We need the joint between a target drone's straight centre tube and the swept spar of a wing; two per aircraft, 240 a year, and preferably the same piece left and right.

Datum is the point where the two axes cross, at 47.1°. The centre tube has a 64.6 mm bore, 152 mm deep, and an outside of 70 mm; its end is 30.5 mm from the datum. Two M8 bolts enter it from below, 44.5 and 68.5 mm from the datum. The wing slides off along this tube.

The swept spar is 54 mm in diameter. Its shoulder stands 22 mm from the datum, and a plug 47.75 mm across and 36 mm long goes on from there toward it. It is aluminium 6061 and never comes off again. Inside the wing there is 85 mm of height.

In the worst turn the wing lifts with 2.94 kN, acting 261 mm outboard of the datum and 156 mm aft of it.

Most of this part is round about the centre tube's axis, so it is turned from both ends in 6061-T6, which can be welded to the spar. Only the angled seat is milled.

The outer end is a ball of 35 mm radius on a 70 mm collar. A ball offers the swept spar a round seat at any angle: a flat 22 mm from the centre, with a 48 mm socket 38 mm deep. The weld round it holds the wing on. The lift acts 0.27 m along the spar from there and bends the weld with 2.94 kN x 0.27 m = 0.79 kN·m, and beside a weld 6061-T6 yields at only about 110 MPa. A bead no deeper than the spar's 3 mm shoulder would see about 135 MPa. So it must melt through the shoulder and be built up to a 5 mm throat, 58 mm across, which sees about 80 MPa.

The spigot is 64.4 mm across and 150 mm long. At the tube's mouth it carries 2.94 kN x 0.292 m = 0.86 kN·m. Around the bolts its bore is 48 mm, leaving an 8.2 mm wall for the M8 threads. The bolts also hold the wing's twist, 2.94 kN x 0.156 m = 0.46 kN·m. At 32.2 mm from the axis that is 7.1 kN of shear on each, or about 195 MPa in an M8's 36.6 mm²; class 8.8 shears near 480 MPa. The last 95 mm is opened to 60.4 mm to save weight; the 2 mm wall there sees about 90 MPa where it begins. A taper at the tip helps it enter.

Threads are cut on both top and bottom, so one elbow fits either wing.

CAD program (CadQuery, mm):

```python
"""Spar elbow. Plugs into the centre tube; the swept spar is welded into its ball.

The origin is the datum. Z runs outboard along the centre tube's axis; Y is square to both axes, so the bolts lie along it."""

import math
import cadquery as cq


def sin(degrees):
    return math.sin(math.radians(degrees))


def cos(degrees):
    return math.cos(math.radians(degrees))


DIHEDRAL = 3
KINK_S, SPAR_SWEEP = 324, 47
TUBE_D = 70
TUBE_BORE = (64.6, 152)
ELBOW_HEAD, ELBOW_SPIGOT, ELBOW_FACE, ELBOW_SOCKET, ELBOW_BORES = 30, 150, 22, (48, 38), ((60.4, 95), (48, 146))  # inside
WING_BOLT_Y = (255, 279)
WING_BOLT_D = 8

KINK_Y = KINK_S * cos(DIHEDRAL)
SPIGOT_D = TUBE_BORE[0] - 0.2
ELBOW_END = -ELBOW_HEAD - ELBOW_SPIGOT
ELBOW_BEND = math.degrees(math.acos(cos(SPAR_SWEEP) * cos(DIHEDRAL)))
ELBOW_TAPS = [(0, y - KINK_Y) for y in WING_BOLT_Y]

r, (wide, wide_depth), (narrow, narrow_depth) = TUBE_D / 2, *ELBOW_BORES
elbow = (
    cq.Workplane("XZ")
    .moveTo(0, r)
    .threePointArc((r * sin(45), r * cos(45)), (r, 0))
    .lineTo(r, -ELBOW_HEAD)
    .lineTo(SPIGOT_D / 2, -ELBOW_HEAD)
    .lineTo(SPIGOT_D / 2, ELBOW_END + 4)
    .lineTo(SPIGOT_D / 2 - 1, ELBOW_END)
    .lineTo(wide / 2, ELBOW_END)
    .lineTo(wide / 2, ELBOW_END + wide_depth)
    .lineTo(narrow / 2, ELBOW_END + wide_depth)
    .lineTo(narrow / 2, ELBOW_END + narrow_depth)
    .lineTo(0, ELBOW_END + narrow_depth)
    .close()
    .revolve(360, (0, 0), (0, 1))
)

# the spar's face and socket
face = cq.Plane(
    origin=(ELBOW_FACE * sin(ELBOW_BEND), 0, ELBOW_FACE * cos(ELBOW_BEND)),
    xDir=(cos(ELBOW_BEND), 0, -sin(ELBOW_BEND)),
    normal=(sin(ELBOW_BEND), 0, cos(ELBOW_BEND)),
)
elbow = elbow.cut(cq.Workplane(face).circle(45).extrude(20))
elbow = elbow.cut(cq.Workplane(face).circle(ELBOW_SOCKET[0] / 2).extrude(-ELBOW_SOCKET[1]))

# the wing bolts' holes, through both walls of the spigot
elbow = elbow.cut(cq.Workplane("XZ").pushPoints(ELBOW_TAPS).circle(WING_BOLT_D / 2).extrude(r, both=True))

result = elbow
```
